This part carries the pump motor under the sealed box's cover and lets its shaft out into the water. Datum: the motor's front face, z up along the shaft.

- Motor: body 42 mm across, boss 17.5 x 4.5 high, two M4 threads at x = ±14.5, shaft 5 mm. It sheds about 11 W and gives up to 0.25 N·m.
- Two lip seals, 5 x 12 x 5 each, must run true to the shaft.
- Cover: a collar whose top is at z = 0, bore 45.2, with an O-ring groove from 48 to 53.4 across, 1.5 deep, for a 2 mm cord. Four pilot holes for 2.9 mm screws lie on a 62 mm circle, at 45 degrees to x.
- The propeller's hub starts at z = 26. Guard bars outside radius 34 end at z = 7.
- M4 heads sit on 8.5 mm sealing washers.

Pool water, chlorinated or salt, at 0.02 MPa. 20,000 a year.

Heat decides the material: 11 W has to leave a sealed box, and plastic would hold it in. Aluminium 6061 carries it to the water, and hard anodising protects it from chlorine and salt.

The seals must share the motor's axis, so the 17.54 mm boss seat and the 12 mm seal bore are turned in one chucking, with the spigot. The spigot, 45 mm outside, centres the flange in the collar, and its 42.6 mm bore clears the motor's body.

The disc is 69 mm across and 6 thick, which stays 1 mm below the guard bars. Its flat underside closes the O-ring groove and squeezes the cord by a quarter. The neck is 19.2 mm across: 3.6 mm of wall round the seals, and still 0.6 mm clear of the sealing washers. It ends at z = 16.5, well below the propeller. The six screw holes are drilled in a jig.

The part in CadQuery (millimetres):

```python
"""Pump flange."""

import cadquery as cq

CLEAR = {2.2: 2.5, 2.9: 3.2, 3.5: 3.8, 3: 3.4, 4: 4.4}
SEAL_W = 5
PUMP_BOSS = (17.5, 4.5)
PUMP_HOLES = 29
PUMP_SHAFT = 5
PUMP_FLANGE_D, PUMP_FLANGE_T, PUMP_SPIGOT, PUMP_NECK, PUMP_SEAL_D = 69, 6, (42.6, 45, 1.5), (19.2, 16.5), 12
PUMP_SEAL_Z = PUMP_BOSS[1] + 0.2
FLANGE_SCREW_R, FLANGE_SCREWS = 31, 4


def pump_flange_profile():
    """Radius and height over the motor's face: the bores from the top down, the rim, and the neck."""
    (inside, outside, spigot), (neck, top), rim = PUMP_SPIGOT, PUMP_NECK, PUMP_FLANGE_D / 2
    seal, centring, floor = PUMP_SEAL_D / 2, PUMP_BOSS[0] / 2 + 0.02, PUMP_SEAL_Z + 2 * SEAL_W + 0.3
    bores = [(PUMP_SHAFT / 2 + 1.5, top), (PUMP_SHAFT / 2 + 1.5, floor), (seal, floor), (seal, PUMP_SEAL_Z + 0.8), (seal + 0.4, PUMP_SEAL_Z), (centring, PUMP_SEAL_Z), (centring, 0.4), (centring + 0.4, 0),
             (inside / 2, 0), (inside / 2, -spigot)]
    under = [(outside / 2 - 0.4, -spigot), (outside / 2, 0.4 - spigot), (outside / 2, 0), (rim - 0.4, 0), (rim, 0.4)]
    upper = [(rim, PUMP_FLANGE_T - 0.5), (rim - 0.5, PUMP_FLANGE_T), (neck / 2, PUMP_FLANGE_T), (neck / 2, top - 1), (neck / 2 - 1, top)]
    return bores + under + upper


def make_pump_flange():
    """It centres motor and seals on one axis, takes the motor's screws on metal, and leads its heat into the pump's stream."""
    return (
        cq.Workplane("XZ")
        .polyline(pump_flange_profile())
        .close()
        .revolve(360, (0, 0, 0), (0, 1, 0))
        .copyWorkplane(cq.Workplane("XY", origin=(0, 0, PUMP_FLANGE_T)))
        .pushPoints([(-PUMP_HOLES / 2, 0), (PUMP_HOLES / 2, 0)])
        .hole(CLEAR[4] + 0.1)
        .polarArray(FLANGE_SCREW_R, 45, 360, FLANGE_SCREWS)
        .hole(CLEAR[2.9])
    )


result = make_pump_flange()
```
